Under the rear edge of a mower's deck runs a rectangular steel tube, 25 mm wide and 15 mm high with 2 mm walls. An M10 bolt passes down through the deck's 11 mm hole and the middle of the tube, and holds the control box; below it sit a 20 mm washer and a lock nut. Tightened to 30 N m, it pulls with about 15 kN, which would fold the tube's walls. This part must carry that pull through the tube, which can be drilled to suit it and is welded and painted afterwards. Water and grass reach it from below. The yearly need is 800.

The pull has to pass from deck to washer without loading the tube's thin walls, so a short round sleeve stands in a hole drilled right through the tube. It is 15 mm long, flush with both faces.

The bore is 11 mm, the same as the deck's hole, so the bolt drops through both. With a 2 mm wall the outside is 15 mm. That leaves 82 mm² of steel, and 15 kN gives 184 MPa, below the 235 of S235. It also fits under the 20 mm washer and leaves 3 mm to each of the tube's side walls inside.

I saw it from round S235 tube. Nothing else needs machining, and the steel welds readily to the tube around it. Its coating comes with the frame's.

CAD program (OpenSCAD, mm):

```openscad
// Sleeve. Keeps a box bolt from crushing the stiffener.

$fn = 96;

stiffener = [25, 15, 2];
sleeve = [15, 2];
eps = 0.01;

difference() {
    cylinder(d = sleeve[0], h = stiffener[1]);
    translate([0, 0, -eps])
        cylinder(d = sleeve[0] - 2 * sleeve[1], h = stiffener[1] + 2 * eps);
}
```
